The robot's wrist is a fork, and hangs from the forearm on two short shafts that meet in the middle. This is the right-hand one. Depths run inward from the fork's outer face.

The fork's ear is 54 mm thick, with a 70 mm bore, a 135 mm face and six M8 threads on a 96 mm circle. A 70 x 90 x 10 lip seal runs on the shaft from 61 to 71 mm. Next comes a taper bearing with a 50 mm bore, whose inner ring is 20 mm wide and backs up at 72 mm. At 130 mm the left shaft meets yours, with a 35 x 45 mm shim, 0.5 mm thick, between them. The left shaft has a 35 mm recess, 11 mm deep. An M16 screw comes through it and pulls the two together with 120 kN. Your flange then stays 0.5 mm off the fork, and two half shims, slid in from the sides, fill that gap before the M8 screws are tightened.

Expect 10 kN across the bearing. Fitters must be able to draw the shaft after years in a damp hall. 300 a year.

The across load is small for a 50 mm journal: 10 kN at 10 mm from its shoulder bends it with 8 MPa. The tie screw is what counts. Its 120 kN passes through a shim of about 600 mm², or 200 MPa, so I turn the shaft from quenched and tempered 42CrMo4.

From outside inward there is a 120 mm flange, a 69.96 mm body that fills the ear and carries the seal, a ground 50 mm journal against a shoulder at 72 mm, and a 47 mm nose. The nose is thinner than the journal, so the bearing slides over it. It ends in a 10 mm spigot that enters the left shaft's recess and keeps the two in line. An M16 thread, 30 mm deep, takes the tie screw.

The flange has six counterbored holes for M8 screws. Two more M8 threads let the same screws jack it off the fork.

The part in build123d (millimetres):

```python
"""Wrist trunnion. z = 0 is the fork's outer face and z runs outward, so the brief's depths are negative here."""

import math
from functools import cache
from types import SimpleNamespace as Sizes
from build123d import *

LEAD_IN = 1
SLIP = 0.04  # off a spigot or shank
PRESS = 0.02  # on a bearing's ground journal, m6
SHIM_T = 0.5  # chosen from 0.1 to 1 at assembly, for 0.05 of preload
PITCH = {3: 0.5, 4: 0.7, 5: 0.8, 6: 1, 8: 1.25, 10: 1.5, 12: 1.75, 16: 2, 20: 2.5, 24: 3}
CLEAR = {3: 3.4, 4: 4.5, 5: 5.5, 6: 6.6, 8: 9, 10: 11, 12: 13.5, 16: 17.5, 20: 22}
SINK = {6: 11, 8: 15, 10: 18, 12: 20, 16: 26}  # counterbores
TAPER = {35: Sizes(name="30207", od=72, t=18.25, b=17, c=15, rollers=17, grams=(106, 214)),
         50: Sizes(name="30210", od=90, t=21.75, b=20, c=17, rollers=20, grams=(178, 362)),
         60: Sizes(name="33112", od=100, t=30, b=30, c=23, rollers=22, grams=(320, 600))}
SPREAD = Sizes(d=50, seal=(60, 80, 8), eye_w=77, eye_d=122, shim=(50, 62), neck=29)
CUP_GAP = 16
CUP_SEAT = 14
PIN_TAP = (12, 24)
FORK_OUT = 130
HUB_HALF = 70
WRIST = Sizes(d=50, seal=(70, 90, 10), flange=(120, 14), screws=(6, 8, 96), boss=136, tie=140)
TIE = Sizes(m=16, tip=-145, thread=30, nose=47, spigot=10, recess=11, shim=(35, 45))
TIE_NOSE = SHIM_T / 2 - FORK_OUT
TIE_DISC = Sizes(screws=(3, 6, 38), sunk=4, thread=14)  # for the elbow's left shaft; not used here
ELBOW_NECK = 80
JACK_ANGLE = 60  # two threads in each flange take its own screws, which jack the trunnion out of its cone


def polar(length, angle):
    return Vector(length * math.cos(math.radians(angle)), length * math.sin(math.radians(angle)))


def ring(count, _thread, circle, start=None):
    """The places of a ring of screws; they straddle x unless a start is given."""
    start = 180 / count if start is None else start
    return [tuple(polar(circle / 2, start + 360 * k / count))[:2] for k in range(count)]


def at(spots, z):
    return [(x, y, z) for x, y in spots]


def jack_ring(trunnion):
    return ring(2, *trunnion.screws[1:], JACK_ANGLE)


def cone_back(trunnion):
    """From the forearm's middle to the back of a bearing's inner ring."""
    return HUB_HALF - trunnion.seal[2] - 2


FLIP = Rot(180, 0, 0)


def turned(profile, edge=0):
    """A profile of (diameter, z) revolved about z, its corners rounded by edge."""
    with BuildPart() as part:
        with BuildSketch(Plane.XZ) as sketch:
            with BuildLine():
                Polyline(*[(d / 2, z) for d, z in profile], close=True)
            make_face()
            if edge:
                fillet([v for v in sketch.vertices() if v.X > 0.1], edge)
        revolve(axis=Axis.Z)
    return part.part


def broken(profile, size=0.5):
    """A turned profile with its outside square corners chamfered."""
    points = [Vector(d / 2, z) for d, z in profile]
    sense = sum(a.cross(b).Z for a, b in zip(points, points[1:] + points[:1]))
    out = []
    for before, here, after in zip(points[-1:] + points[:-1], points, points[1:] + points[:1]):
        come, go = (here - before).normalized(), (after - here).normalized()
        corner = here.X > 0 and abs(come.dot(go)) < 1e-6 and come.cross(go).Z * sense > 0
        out += [here - come * size, here + go * size] if corner else [here]
    return [(round(2 * p.X, 3), round(p.Y, 3)) for p in out]


def rod(d, z0, z1):
    return Solid.make_cylinder(d / 2, z1 - z0, Plane.XY.offset(z0))


def cut(*solids):
    add(list(solids), mode=Mode.SUBTRACT)


def tap_drill(m, depth, pitch=None):
    """The drill for a blind thread: diameter, and depth at full diameter."""
    pitch = pitch or PITCH[m]
    return m - pitch, depth + 3 * pitch


@cache
def thread_hole(m, depth, drilled, pitch):
    core, deep = tap_drill(m, depth, pitch)
    deep = drilled or deep
    return turned([(0, 0), (m, 0), (m, -depth), (core, -depth), (core, -deep), (0, -deep - 0.3 * core)])


def tapped(m, depth, spots=((0, 0),), drilled=None, pitch=None):
    cut(*[Pos(*spot) * thread_hole(m, depth, drilled, pitch) for spot in spots])


def drilled(d, depth, spots=((0, 0),)):
    cut(*[Pos(*spot) * rod(d, -depth, 0) for spot in spots])


def journal(pivot, z=0):
    """A pin's seal collar and bearing journal, from its root at z outward."""
    bearing = TAPER[pivot.d]
    first, last = z + CUP_SEAT + bearing.t - bearing.b, z + journal_end(pivot)
    return [(pivot.seal[0], z), (pivot.seal[0], first - 2), (pivot.seal[0] - 1.5, first), (pivot.d + PRESS, first), (pivot.d + PRESS, last), (0, last)]


def cone_gap(pivot):
    """Between the two cones of a pivot."""
    bearing = TAPER[pivot.d]
    return CUP_GAP + 2 * (bearing.t - bearing.b) if pivot is SPREAD else 0


def journal_end(pivot):
    return CUP_SEAT + TAPER[pivot.d].t + TAPER[pivot.d].b + cone_gap(pivot) - 0.5


def trunnion_top(trunnion, pivot=None):
    return pivot.neck + journal_end(pivot) if pivot else trunnion.flange[1]


def trunnion_profile(trunnion, pivot=None, left=False):
    body, (flange, thick), shoulder = trunnion.seal[0] - SLIP, trunnion.flange, cone_back(trunnion) - FORK_OUT
    end = shoulder - TAPER[trunnion.d].b
    pilot, tip = (TIE.shim[0], TIE_NOSE + TIE.recess) if left else (TIE.shim[0] - SLIP, TIE_NOSE - TIE.spigot)
    nose = [(0, tip), (pilot, tip), (pilot, TIE_NOSE), (TIE.nose, TIE_NOSE), (TIE.nose, end)]
    outer = [(ELBOW_NECK, thick), (ELBOW_NECK, pivot.neck), *journal(pivot, pivot.neck)] if pivot else [(0, thick)]
    return broken([*nose, (trunnion.d + PRESS, end), (trunnion.d + PRESS, shoulder), (body, shoulder), (body, SHIM_T), (flange, SHIM_T), (flange, thick), *outer], LEAD_IN)


def trunnion_shaft(trunnion, pivot=None, left=False):
    """Those of the elbow go on outward as the pin of another pivot."""
    m, thick, top = trunnion.screws[1], trunnion.flange[1], trunnion_top(trunnion, pivot)
    with BuildPart() as part:
        add(turned(trunnion_profile(trunnion, pivot, left)))
        with Locations(*at(ring(*trunnion.screws), thick)):
            CounterBoreHole(CLEAR[m] / 2, SINK[m] / 2, m, thick)
        drilled(m, thick, at(jack_ring(trunnion), thick))
        if left:
            with Locations((0, 0, top)):
                CounterBoreHole(CLEAR[TIE.m] / 2, SINK[TIE.m] / 2, top - TIE.tip - trunnion.tie)
        else:
            with Locations(Pos(0, 0, TIE_NOSE - TIE.spigot) * FLIP):
                tapped(TIE.m, TIE.thread)
        if pivot and left:
            tapped(TIE_DISC.screws[1], TIE_DISC.thread, at(ring(*TIE_DISC.screws), top))
        elif pivot:
            tapped(*PIN_TAP, [(0, 0, top)])
    return part.part


@cache
def make_wrist_trunnion():
    return trunnion_shaft(WRIST)


result = make_wrist_trunnion()
```
